One person moves a wheeled steriliser of about 100 kg, filled, by a handle on its side wall.

- Wall: 1 mm stainless sheet, 500 mm wide, stiffened inside by two 3 mm plates. The plates' centres are 440 mm apart on one level, and each has a 6.6 mm hole that also passes through the wall. Only the inside of the wall is free for tools.
- Two columns of louvres stand 4 mm out of the wall between these points, up to 183 mm from the middle.
- Pushing takes 30 to 60 N. Allow 200 N at the middle of the handle, either toward the wall or downward.
- A gloved hand must fit behind it anywhere along its length.
- Damp room, wiped with disinfectant, always in view.
- Quantity: 1,500 a year.

The 200 N at mid-span sets the rod's thickness. Taken as a simple beam over 440 mm, it sees 200 × 440 / 4 = 22 N m. A 12 mm rod has a modulus of 170 mm³, which gives 130 MPa, below the 205 MPa or so at which 304 yields. A 10 mm rod would reach 224 MPa.

One solid rod bent twice has no welds to grind and no crevices to hold dirt. The bends have a centreline radius of 18 mm, 1.5 times the rod. The bar's centre stands 56 mm off the wall, which leaves a gloved hand 50 mm behind it, or 46 mm over the louvres.

The ends butt squarely on the wall and are tapped M6, 15 mm deep, so the screws come from inside and no head shows. Pushed downward, each end passes 100 N × 56 mm = 5.6 N m to the wall. Prying about the rod's edge, 6 mm from the screw, that pulls the screw with about 930 N, or 46 MPa in an M6 thread.

The rod is polished so that it wipes clean.

The model, in CadQuery:

```python
"""Push handle."""

import cadquery as cq

HANDLE_D = 12
HANDLE_Y = 220
HANDLE_OUT = 56
HANDLE_R = 18
HANDLE_TAP = 15


def port_hole(d, drill, tapped, depth):
    """A tapped hole down from z = 0, with the drill's point."""
    return (
        cq.Workplane("XZ")
        .polyline([(0, 0), (d / 2, 0), (d / 2, -tapped), (drill / 2, -tapped), (drill / 2, -depth), (0, -depth - 0.3 * drill)])
        .close()
        .revolve(360, (0, 0, 0), (0, 1, 0))
    )


path = (
    cq.Workplane("XY")
    .moveTo(0, -HANDLE_Y)
    .lineTo(HANDLE_OUT - HANDLE_R, -HANDLE_Y)
    .tangentArcPoint((HANDLE_R, HANDLE_R))
    .lineTo(HANDLE_OUT, HANDLE_Y - HANDLE_R)
    .tangentArcPoint((-HANDLE_R, HANDLE_R))
    .lineTo(0, HANDLE_Y)
)

handle = cq.Workplane("YZ", origin=(0, -HANDLE_Y, 0)).circle(HANDLE_D / 2).sweep(path)

hole = port_hole(6, 5, HANDLE_TAP, HANDLE_TAP + 3).rotate((0, 0, 0), (0, 1, 0), -90)
for y in (-HANDLE_Y, HANDLE_Y):
    handle = handle.cut(hole.translate((0, y, 0)))

result = handle
```
